This case hangs a driven axle under a crawler's housing and encloses its worm wheel in grease. Datum: axle centre, x along the axle, z up.
- Housing: flat seat at z 20; M5 bolts from below at x ±21, y ±26; two 4 mm pins at x ±12, y −29.
- Bearings: 32 mm outside, 9 wide, inner faces at x ±17.5.
- End caps: seat at x ±29; three M4 each on 21.5 mm radius, at 60°, 180° and 300° from the top.
- Worm wheel: 53.4 mm diameter, hub 19 mm long, teeth 11 mm wide with 0.8 mm chamfers, centred. The worm, 28.5 mm diameter, lies at z 38 and meets it from above.
- The steel being travelled is 40 mm below the axle.
- Loads: up to 880 N down at each wheel, whose middle is at x ±54.5; 1,120 N along y from the worm.
- Slurry outside; 200 a year.

The worm mesh depends on the distance from axle to seat, so the bearing bore and the flat top are machined in one solid block of 6061-T6. Milling suits 200 a year and needs no pattern.

Below, the case is round with 33 mm radius, which leaves 7 mm over the steel. Its pocket is 20 mm wide and swings to 29 mm radius: 0.5 mm clear of each side of the wheel's hub, about 1 mm clear of the teeth's corners, with 4 mm of wall underneath.

One 32 mm bore runs right through, so both bearings share an axis. The four bolts pass through full-height metal beside the pocket, with their heads sunk from z −12. If both wheels pull at 880 N, each bolt takes 440 N. One wheel pulling alone is worse: each of the two bolts on its side takes 880 / 4 + 880 × 54.5 / (4 × 21) = 790 N, which an M5 still bears easily. Blind pin holes locate the case against the worm's push.

The part in OpenSCAD (millimetres):

```openscad
// Axle case. About its axle, which is x.

$fn = 96;
eps = 0.01;

PITCH = 0.7;  // M4, metric coarse
CLEAR = 5.5;  // M5, ISO 273 medium
POINT = 140;
BELLY = 60;
WHEEL_D = 80;
AXLE_Z = WHEEL_D / 2;
AXLE_BEARING = [15, 32, 9];
CASE_X = 29;
CASE_TOP = BELLY - AXLE_Z;
CASE_R = 33;
CASE_POCKET_W = 20;
CASE_POCKET_R = 29;
CASE_BOLTS = [for (s = [-1, 1], t = [-1, 1]) [s * 21, t * 26]];
CASE_BOLT_SEAT = -12;
CASE_SINK_D = 10;
CASE_DOWELS = [for (s = [-1, 1]) [s * 12, -29]];
CASE_DOWEL_D = 4;
CASE_DOWEL_DEPTH = 6.5;
AXLE_CAP_SCREWS = [for (a = [60, 180, 300]) 21.5 * [cos(a), sin(a)]];  // up, across
CAP_THREAD = 8.5;

swing = CASE_POCKET_R - CASE_POCKET_W / 2;

// How far a drill's point runs ahead of its full diameter.
function point(d, angle = POINT) = d / 2 / tan(angle / 2);

// A hole down from the origin, open at the top.
module drill(d, depth, blind = false, angle = POINT) {
    translate([0, 0, -depth])
        cylinder(d = d, h = depth + eps);
    if (blind)
        translate([0, 0, -depth - point(d, angle)])
            cylinder(r1 = 0, r2 = d / 2, h = point(d, angle));
}

// A blind thread, drilled three pitches deeper.
module tap(d, depth) {
    drill(d, depth);
    drill(d - PITCH, depth + 3 * PITCH, blind = true);
}

// The axle case across its axle: round below, and flat where it meets the housing.
module case_section() {
    intersection() {
        union() {
            circle(CASE_R);
            translate([-CASE_R, 0])
                square([2 * CASE_R, CASE_R]);
        }
        translate([-CASE_R, -CASE_R])
            square([2 * CASE_R, CASE_R + CASE_TOP]);
    }
}

module pocket_slot() {
    hull()
        for (s = [-1, 1])
            translate([s * swing, 0])
                circle(d = CASE_POCKET_W);
}

// Round about the axle, and open straight up to the housing.
module pocket() {
    linear_extrude(CASE_TOP + eps)
        rotate(90)
            pocket_slot();
    rotate([0, 90, 0])
        rotate_extrude()
            intersection() {
                pocket_slot();
                translate([0, -CASE_POCKET_W])
                    square([2 * CASE_POCKET_R, 2 * CASE_POCKET_W]);
            }
}

// Bearing bore, its chamfer and the cap's threads, down from an end face.
module axle_end() {
    drill(AXLE_BEARING[1], CASE_X);
    translate([0, 0, -1])
        cylinder(r1 = AXLE_BEARING[1] / 2 - 0.5, r2 = AXLE_BEARING[1] / 2 + 0.5 + eps, h = 1 + eps);
    for (p = AXLE_CAP_SCREWS)
        translate(p)
            tap(4, CAP_THREAD);
}

difference() {
    rotate([90, 0, 90])
        linear_extrude(2 * CASE_X, center = true)
            case_section();

    pocket();

    for (a = [0, 180])
        rotate([0, 0, a])
            translate([-CASE_X, 0, 0])
                rotate([0, -90, 0])
                    axle_end();

    for (p = CASE_BOLTS) {
        translate([p[0], p[1], CASE_TOP])
            drill(CLEAR, CASE_TOP + CASE_R);
        translate([p[0], p[1], CASE_BOLT_SEAT - CASE_R])
            cylinder(d = CASE_SINK_D, h = CASE_R);
    }

    for (p = CASE_DOWELS)
        translate([p[0], p[1], CASE_TOP]) {
            drill(CASE_DOWEL_D, CASE_DOWEL_DEPTH);
            drill(CASE_DOWEL_D - 0.2, CASE_DOWEL_DEPTH + 1, blind = true);
        }
}
```
